- One of six screw points for a control panel on the back of a sealed aluminium cover.
- Cover wall: 1.9 mm. Panel: 3.04 mm, with 4.8 mm holes for M4 x 10 screws.
- Between them lies a 3 mm foam gasket, which must end up 2 mm thick however hard the screws are tightened.
- The gasket is a frame 18 mm wide; the screw stands 8 mm from its outer edge. The wall is cut away inside the frame, 10 mm from the screw.
- No water may pass along the screw into the cover.
- Hose spray and rain; the panel comes off for repairs.
- The cover is painted after all its welding.
- Six to a cover, 360 a year.

Two things decide the shape: the screw hole must not leak, and the gasket must stop at 2 mm. A turned 6061 boss, welded tight into the wall, does both.

Its 8 mm spigot passes through the wall and stands 2 mm proud. The panel stops on that face, so the screw's torque can't crush the foam. At 8 mm across, the spigot leaves 4 mm of gasket outside it and 6 mm inside.

Behind the wall the body is 14 mm across. Its shoulder sets the height for welding, and 3 mm remain to the edge of the opening. The boss is 15 mm long with a blind M4, 8.5 mm deep, so its back stays closed. The screw uses 7 mm of that thread. Tapping waits until the boss is welded in, so that heat doesn't spoil the thread.

The part in FreeCAD (millimetres):

```python
"""Panel boss. Welded tight into the cover, with a blind M4. The panel stops on its face, which sets the gasket's squeeze."""

import FreeCAD as App
import Part
from FreeCAD import Vector

T_THIN = 1.9
PANEL_GAP = 2
PANEL_BOSS, PANEL_BOSS_L, PANEL_TAP = (8, 14), 15, 8.5  # spigot and body, length, thread


def half_section(points):
    """The (radius, z) section of a round piece, to revolve about Z."""
    corners = [Vector(r, 0, z) for r, z in points]
    return Part.Face(Part.makePolygon(corners + corners[:1]))


spigot, body = (d / 2 for d in PANEL_BOSS)
part = half_section([(0, -PANEL_BOSS_L), (body - 0.5, -PANEL_BOSS_L), (body, -PANEL_BOSS_L + 0.5),
                     (body, -PANEL_GAP - T_THIN), (spigot, -PANEL_GAP - T_THIN),
                     (spigot, -0.4), (spigot - 0.4, 0), (0, 0)]).revolve(Vector(0, 0, 0), Vector(0, 0, 1), 360)
part = part.cut(Part.makeCylinder(4 / 2, PANEL_TAP, Vector(0, 0, -PANEL_TAP)))

result = part
Part.show(result)
```
